A robot's forearm has a belt drive on each flank. Each needs a stiff, removable cover, the same for both sides.

Heights are from the forearm's machined face, lengths from the wrist axis:
- Face: a beam 148 mm wide that ends in a round cheek of 84 mm radius. It starts at a step 450 mm behind the axis.
- Openings to cover: a bay 112 mm wide, from 434 to 150 mm behind, and a bore of up to 142 mm on the axis.
- Pulleys and belt stay within 33 mm of the centre line. Their screw heads reach 24.2 mm high.
- M4 threads: 425, 295 and 165 mm behind, 64 mm to each side; and on a 77 mm radius, at 35 and 105 degrees from forward, on both sides.
- A flat gasket fills 0.8 mm.
- Splash, dust and knocks from workpieces; IP54. 600 a year.

The cover is over half a metre long, deep and rounded, and has to take knocks. At 600 a year a sand casting in A356 gives that shape without a costly press tool.

Only the belt needs the full height, so the cover has two levels: a rim panel 22 mm above the forearm's face, and a raised crown 30 mm above it along the middle. Under the crown the inside is at 26 mm, which clears the screw heads by 1.8 mm. The panel is 5 mm thick and the crown 4 mm.

The hollow leaves a solid border, 19 mm wide along the beam and 13.5 mm round the cheek. It carries the gasket and ten screws, whose heads are sunk 5 mm. The border's underside is the one milled face, so the gasket is pressed evenly. The outer edge has an 8 mm radius, and the sides lean slightly to leave the mould. Paint finishes it.

The rear end stays as cast and stands 2 mm off the forearm's step. A sand casting this long can stray about 1.5 mm, so with a gap of 0.5 mm some covers would foul the step. The gasket ends 1 mm from the step and would stick out behind the cover, so its designer is asked to move that end 1.5 mm forward.

The part in CadQuery (millimetres):

```python
"""Side cover.

x runs forward along the forearm, with the wrist axis at x = 1010. The forearm's machined face is at y = -78, and heights above it run toward -y.
"""

import math
import cadquery as cq

WRIST_X = 1010
STOCK = 3  # a facing cut reaches 1 more than this; the cover's casting has 2 to come off
GASKET_GAP = 0.8
REAR_GAP = 2  # to the forearm's step; a casting this long can stray 1.5
COVER_X, BEAM_HALF, JOINT_Y, RIM_Y, CROWN_Y, EDGE_R = 560, 74, 78, 100, 108, 8
CROWN_TOP, CROWN_FOOT, CHEEK_R, CHEEK_BLEND = 41, 54, 84, 130
BAY_FROM = 576
BAY_HALF = 56
CLEARANCE = {3: 3.4, 4: 4.5, 5: 5.5, 6: 6.6, 8: 9, 10: 11, 12: 13.5, 16: 17.5}
COUNTERBORE = {4: 8, 5: 9.5, 6: 11, 8: 15, 10: 18, 12: 20, 16: 26}


def level(height, x=0):
    """A workplane at that height, which looks toward -y."""
    return cq.Workplane("XZ", origin=(x, -height, 0))


def polar(r, angle):
    return r * math.cos(math.radians(angle)), r * math.sin(math.radians(angle))


def loft(lower, upper):
    return cq.Workplane(obj=cq.Solid.makeLoft([lower.val(), upper.val()]))


COVER_SCREWS = [(x, s * z) for s in (1, -1) for x, z in ((585, 64), (715, 64), (845, 64), *((WRIST_X + x, z) for x, z in (polar(77, 105), polar(77, 35))))]


def cheek_plan(on, start, inset=0.0):
    """The beam and the round cheek, seen along the wrist axis."""
    half, r, blend = BEAM_HALF - inset, CHEEK_R - inset, CHEEK_BLEND + inset
    angle = 180 - math.degrees(math.asin((half + blend) / (r + blend)))
    (x, z), back = polar(r, angle), WRIST_X + polar(r + blend, angle)[0]
    return (
        on.moveTo(back, half)
        .lineTo(start, half)
        .lineTo(start, -half)
        .lineTo(back, -half)
        .tangentArcPoint((WRIST_X + x, -z), relative=False)
        .threePointArc((WRIST_X + r, 0), (WRIST_X + x, z))
        .tangentArcPoint((back, half), relative=False)
        .close()
    )


def crown_plan(on, start, half):
    """The raised panel over the belt."""
    return (
        on.moveTo(WRIST_X + 3, half)
        .lineTo(start, half)
        .lineTo(start, -half)
        .lineTo(WRIST_X + 3, -half)
        .threePointArc((WRIST_X + 3 + half, 0), (WRIST_X + 3, half))
        .close()
    )


def cover_hollow(on, inset=0.0):
    start, half, r, corner = BAY_FROM + inset, BAY_HALF - 1 - inset, 70.5 - inset, 8
    back = WRIST_X - math.sqrt(r**2 - half**2)
    return (
        on.moveTo(back, half)
        .lineTo(start + corner, half)
        .tangentArcPoint((start, half - corner), relative=False)
        .lineTo(start, corner - half)
        .tangentArcPoint((start + corner, -half), relative=False)
        .lineTo(back, -half)
        .threePointArc((WRIST_X + r, 0), (back, half))
        .close()
    )


def side_cover_body():
    """The outside as cast, with 2 mm to mill off its underside."""
    rear = COVER_X + REAR_GAP
    cheek = loft(
        cheek_plan(level(JOINT_Y + GASKET_GAP - 2), rear),
        cheek_plan(level(RIM_Y), rear + 0.4, 0.5),
    )
    cheek = cheek.faces("<Y").edges().filter(lambda e: e.Center().x > rear + 2).fillet(EDGE_R)
    crown = loft(
        crown_plan(level(RIM_Y), rear + 0.4, CROWN_FOOT),
        crown_plan(level(CROWN_Y), rear + 0.6, CROWN_TOP),
    )
    return cheek.union(crown)


def side_cover_casting():
    hollow = loft(cover_hollow(level(JOINT_Y - 3)), cover_hollow(level(RIM_Y - 5), 1))
    crown_hollow = loft(
        crown_plan(level(RIM_Y - 5), BAY_FROM + 4, CROWN_FOOT - 3),
        crown_plan(level(CROWN_Y - 4), BAY_FROM + 6, CROWN_TOP - 3),
    )
    return side_cover_body().cut(hollow).cut(crown_hollow)


cover_facing = level(JOINT_Y + GASKET_GAP, COVER_X + 270).rect(550, 180).extrude(-(STOCK + 1))

cover = (
    side_cover_casting()
    .cut(cover_facing)
    .copyWorkplane(level(RIM_Y))
    .pushPoints(COVER_SCREWS)
    .cboreHole(CLEARANCE[4], COUNTERBORE[4], 5)
)

result = cover
```
